This is the standing axle of a ceiling fan's motor, with heights from the underside of the stator stack, which is 12 mm high with a 19.5 mm bore. Bearings of 15 mm bore sit at -13.5 to -2.5 mm and at 22 to 33 mm; above, a coupling has a 15 mm guide bore from 66.5 mm, an M12x1 thread from 78.5 to 93.5 mm and a 3 mm lock pin at 71.5 mm that must fit wherever the threads start, with an M5 set screw at the same height to take up its play; below, a light's plate with a 12.2 mm bore has its top at -51.7 mm and is held by an M12x1 nut reaching to -61.2 mm. Leads of up to 2 mm come down inside from the top, pass in and out at 47.5 mm, leave for the coils at 17 mm and for the light at the bottom, with rubber bushes for 6 mm holes at 17 and 47.5 mm, and a 1.5 mm safety rope comes out at 55.5 mm; loads are 450 N of pull, 9.3 N m of bending and 1.5 N m of torque, and 50,000 are made a year.

S235 bar is turned, drilled, ground on the bearing seats and oiled. An 8 mm bore takes the leads, and 6 mm cross holes let them in and out.

A 21 mm collar stops the stack on one side and the lower bearing on the other. The stack slides over a 19.3 mm length and is pressed on a 19.56 mm knurl. The upper bearing rests on the end of the 19.3 mm step. Both journals are 15.005 mm, a light press fit.

The lock pin's hole is 4 mm. It lines up every half turn, 0.5 mm of height, so the extra 1 mm always lets the 3 mm pin through.

The weakest section is the upper thread's relief, 10.6 mm outside: 450 N / 38 mm² = 12 MPa. If it took all the bending, 9,300 / 79 = 118 MPa, half the yield.

The part in FreeCAD (millimetres):

```python
"""Shaft, upright, with z = 0 at its lower end, 63.5 mm below the underside of the stator stack.

The Z_ constants are heights above the fan's lowest point, 28 mm below the shaft.
"""

import FreeCAD as App
import Part
from FreeCAD import Vector

SHEET = 0.8
PAN_STEP = 4
Z_DOME = 40.5
Z_PAN = Z_DOME - PAN_STEP
PILOT_H = 12
ROD_SEAT = 27
LOCK_UP = 5
LOCK_PIN_HOLE = 4
Z_SOCKET = 158
Z_FOOT = 69
FOOT_T = 4.5
Z_MOTOR = Z_FOOT + FOOT_T
LAMS = 24
LAM_T = 0.5
STATOR_BORE = 19.5
STACK_UP, STACK = 18, LAMS * LAM_T
CASE_H = 39
HUB_FLOOR = 2.5
BEARING_BORE = 15
BEARING_W = 11
SPRING_H = 2
BEARING_UP = HUB_FLOOR + SPRING_H, CASE_H + 1
THREAD_D, STEM_D, COLLAR_D, SHAFT_BORE, RELIEF_D, RELIEF_W, WIRE_HOLE = 12, 14.9, 21, 8, 10.6, 2.5, 6  # M12x1
SHAFT_CHAMFER = 0.7
BORE_CHAMFER = 0.5
ROPE_HOLE = 2.5
JOURNAL_D, KNURL_D, LEAD_D = BEARING_BORE + 0.005, STATOR_BORE + 0.06, STATOR_BORE - 0.2  # k5 journals
Z_SHAFT, Z_SHAFT_TOP, Z_WIRES, Z_PHASES = 28, Z_SOCKET + ROD_SEAT, 139, Z_MOTOR + 35
Z_LOCK, Z_ROPE = Z_SOCKET + LOCK_UP, 147
PLATE_T = 2.5
Z_PLATE = Z_PAN + SHEET

SHAFT_STEPS = [(d, z - Z_SHAFT) for d, z in (
    (THREAD_D, Z_PLATE + PLATE_T), (STEM_D, Z_MOTOR + BEARING_UP[0]), (JOURNAL_D, Z_MOTOR + BEARING_UP[0] + BEARING_W),
    (COLLAR_D, Z_MOTOR + STACK_UP), (KNURL_D, Z_MOTOR + STACK_UP + STACK), (LEAD_D, Z_MOTOR + BEARING_UP[1]),
    (JOURNAL_D, Z_MOTOR + BEARING_UP[1] + BEARING_W), (STEM_D, Z_SOCKET + PILOT_H - 0.5), (RELIEF_D, Z_SOCKET + PILOT_H - 0.5 + RELIEF_W),
    (THREAD_D, Z_SHAFT_TOP))]
SHAFT_L = Z_SHAFT_TOP - Z_SHAFT
STEM_HOLES = [(z - Z_SHAFT, d) for z, d in ((Z_LOCK, LOCK_PIN_HOLE), (Z_ROPE, ROPE_HOLE))]
SHAFT_OUTSIDE = [(THREAD_D - 2 * SHAFT_CHAMFER, 0), (THREAD_D, SHAFT_CHAMFER)] + [  # the small steps up to a seat are lead-in cones
    corner for (a, z), (b, _) in zip(SHAFT_STEPS, SHAFT_STEPS[1:]) for corner in ((a, z - (0 < b - a < 0.5)), (b, z + (0 < a - b < 0.5)))
] + [(THREAD_D, SHAFT_L - SHAFT_CHAMFER), (THREAD_D - 2 * SHAFT_CHAMFER, SHAFT_L)]
SHAFT_INSIDE = [
    (SHAFT_BORE + 2 * BORE_CHAMFER, SHAFT_L), (SHAFT_BORE, SHAFT_L - BORE_CHAMFER),
    (SHAFT_BORE, BORE_CHAMFER), (SHAFT_BORE + 2 * BORE_CHAMFER, 0)]

points = [Vector(d / 2, 0, z) for d, z in SHAFT_OUTSIDE + SHAFT_INSIDE]
profile = Part.Face(Part.makePolygon(points + points[:1]))
shaft = profile.revolve(Vector(0, 0, 0), Vector(0, 0, 1), 360)

for z in (Z_WIRES - Z_SHAFT, Z_PHASES - Z_SHAFT):
    shaft = shaft.cut(Part.makeCylinder(WIRE_HOLE / 2, 2 * COLLAR_D, Vector(-COLLAR_D, 0, z), Vector(1, 0, 0)))
for z, d in STEM_HOLES:
    shaft = shaft.cut(Part.makeCylinder(d / 2, 2 * STEM_D, Vector(0, -STEM_D, z), Vector(0, 1, 0)))

result = shaft
Part.show(result)
```
